When a wing servo is changed, a mechanic first unclips its push rod through a small window under the left wing. The window needs a cover that lies flush in the airflow and comes off many times. 200 a year.

The window is in a nylon tray and measures 22.6 mm along the airflow by 16.2 mm along the span. At each end of the span there is a ledge as wide as the window, 7.6 mm long at the inboard end and 7.3 mm at the outboard end, lying 1.85 mm below the wing's surface. The tray is thick enough under both ledges to hold a thread. The surface curves slightly, and the cover should follow it.

The load is only air and handling. Temperatures run from −30 to +40 °C, with rain.

Such a small curved plate with sunk screw heads is quickest to sinter in nylon, in the same material as its tray. It is then painted with the wing.

It measures 22 × 30.5 mm with 2.5 mm corners, which leaves about 0.3 mm all round, and rests on both ledges. A thickness of 1.8 mm fills the 1.85 mm seat and keeps the outer face flush. That face follows the wing's curve.

Because the cover comes off often, it gets two M2.5 screws that can go into metal inserts in the ledges. They sit 23.3 mm apart on the middle line, one over each ledge, clear of the window. Their 90° seats are 5.6 mm across and 1.4 mm deep, so the heads lie flush and 0.4 mm of straight hole remains beneath.

The part in build123d (millimetres):

```python
"""Left rod cover, drawn in its place in the wing, with its outer face down.

X points forward, Y out along the left wing and Z up; the origin lies on the aircraft's centre line, about 1.2 m inboard of the cover.
"""

import math
from functools import cache
from build123d import *

UP, DOWN = 1, -1
HIGH = (Align.CENTER, Align.CENTER, Align.MAX)
CUT = Mode.SUBTRACT
ROOT, TIP = 260, 1600
TAIL_X, TAIL_Z = -362, 7.5
CENTRE_ROWS = (-ROOT, 172, -21, 46, 20, 0), (0, 195, -21, 61, 23.5, 0), (ROOT, 172, -21, 46, 20, 0)
PANEL_ROWS = (ROOT, 172, -21, 46, 20, 0), (700, 24, -15.5, 28.5, 13, 4.5), (1150, -127, -10.5, 15.5, 7, 4.2), (TIP, -278, -5.5, 7, 3.2, 0.8)
WEIGHTS = {UP: (2.35, 3.0, 2.2, 2.8, 1.5, 1.0), DOWN: (4.8, 0.5, 4.8, 0.3, 2.8, 1.3)}
SKIN = 0.75
BOND = 0.05  # bond line
INSIDE = SKIN + BOND


def spaced(first, last, count):
    return [first + (last - first) * k / (count - 1) for k in range(count)]


def grown(span, more):
    return span[0] - more, span[1] + more


@cache
def station(rows, y):
    """Leading edge x and z, back, belly and reflex at y, on the smooth curve through the rows."""
    shares = [math.prod((y - other[0]) / (row[0] - other[0]) for other in rows if other is not row) for row in rows]
    return [sum(share * row[k] for share, row in zip(shares, rows)) for k in range(1, 6)]


def foil(rows, y, t, side, depth=0.0):
    """x and z of the aerofoil at the chord fraction t squared, depth under its face."""
    nose_x, nose_z, back, belly, reflex = station(rows, y)
    weights, size = WEIGHTS[side], back if side == UP else belly

    def point(t):
        s, n = t * t, len(weights) - 1
        form = t * (1 - s) * sum(w * math.comb(n, k) * s**k * (1 - s) ** (n - k) for k, w in enumerate(weights))
        return nose_x + (TAIL_X - nose_x) * s, nose_z + (TAIL_Z - nose_z) * s - 6.75 * reflex * s * s * (1 - s) + side * (size * form + INSIDE * s)

    (x, z), (x0, z0), (x1, z1) = point(t), point(t - 1e-4), point(t + 1e-4)
    run = math.hypot(x1 - x0, z1 - z0)
    return x - side * depth * (z1 - z0) / run, z + side * depth * (x1 - x0) / run


def crossing(passed, low=0.0, high=1.1):
    """The place between low and high from which passed() is true."""
    for _ in range(24):
        middle = (low + high) / 2
        low, high = (low, middle) if passed(middle) else (middle, high)
    return high


def height(x, y, side, depth=0.0):
    """z of the back or belly at x, y, depth under the face."""
    rows, y = CENTRE_ROWS if abs(y) <= ROOT else PANEL_ROWS, abs(y)
    return foil(rows, y, crossing(lambda t: foil(rows, y, t, side, depth)[0] < x), side, depth)[1]


def frame(origin, z_dir, x_dir=(1, 0, 0)):
    z = Vector(z_dir).normalized()
    return Plane(origin, x_dir=Vector(x_dir) - z * Vector(x_dir).dot(z), z_dir=z).location


def on_skin(x, y, side):
    """A place on the outer face, with z pointing out of it."""
    slope_x = height(x + 0.5, y, side) - height(x - 0.5, y, side)
    slope_y = height(x, y + 0.5, side) - height(x, y - 0.5, side)
    return frame((x, y, height(x, y, side)), (-side * slope_x, -side * slope_y, side))


ROD_COVER_X = (-214, -192)
ROD_COVER_Y = (1172, 1202.5)
ROD_COVER_T = 1.8
ROD_COVER_SCREWS = [on_skin(sum(ROD_COVER_X) / 2, y, DOWN) for y in grown(ROD_COVER_Y, -3.6)]


def band(first, second):
    """The face between two curves that run the same way."""
    ends = [Edge.make_line(first @ t, second @ t) for t in (1, 0) if (first @ t - second @ t).length > 1e-6]
    return Face(Wire([first, ends[0], second, *ends[1:]]))


def patch_sections(xs, ys, first, second):
    """Sections of what lies between two (side, depth) levels over a rectangle; xs may depend on y."""
    def level(y, side, depth):
        stops = spaced(*(xs(y) if callable(xs) else xs), 9)
        return Edge.make_spline([Vector(x, y, height(x, y, side, depth)) for x in stops], parameters=list(range(9)))

    return [band(level(y, *first), level(y, *second)) for y in spaced(*ys, 5)]


def oblong(xs, ys, radius=0.0, more=0.0):
    """A rectangle between two x and two y, larger by more all round."""
    (x0, x1), (y0, y1) = grown(xs, more), grown(ys, more)
    with BuildSketch() as sketch:
        with Locations(((x0 + x1) / 2, (y0 + y1) / 2)):
            RectangleRounded(x1 - x0, y1 - y0, radius + more) if radius else Rectangle(x1 - x0, y1 - y0)
    return sketch.sketch


def through(*sketches, mode=CUT):
    """Cuts plan outlines through the piece in hand, or keeps what lies inside them."""
    for sketch in sketches:
        extrude(sketch, 120, both=True, mode=mode)


def bore(places, diameter, depth, above=0.0, mode=CUT):
    """Holes, or bosses, down the z of each place."""
    with Locations(*[place * Pos(0, 0, above) for place in places]):
        Cylinder(diameter / 2, depth + above, align=HIGH, mode=mode)


def countersink(places, diameter, head):
    """A clearance hole and a 90 degree seat down the z of each place."""
    bore(places, diameter, 4, 1)
    with Locations(*[place * Pos(0, 0, 0.5) for place in places]):
        Cone(0.1, head / 2 + 0.5, head / 2 + 0.4, align=HIGH, mode=CUT)


def rod_cover(more=0.0):
    """The cover's blank, or with more its seat in the tray."""
    with BuildPart() as part:
        loft(patch_sections(grown(ROD_COVER_X, 2), grown(ROD_COVER_Y, 2), (DOWN, ROD_COVER_T + BOND * bool(more)), (DOWN, -more)))
        through(oblong(ROD_COVER_X, ROD_COVER_Y, 2.5, more), mode=Mode.INTERSECT)
    return part.part


@cache
def make_left_rod_cover():
    with BuildPart() as part:
        add(rod_cover())
        countersink(ROD_COVER_SCREWS, 2.8, 5.6)
    return part.part


result = make_left_rod_cover()
```
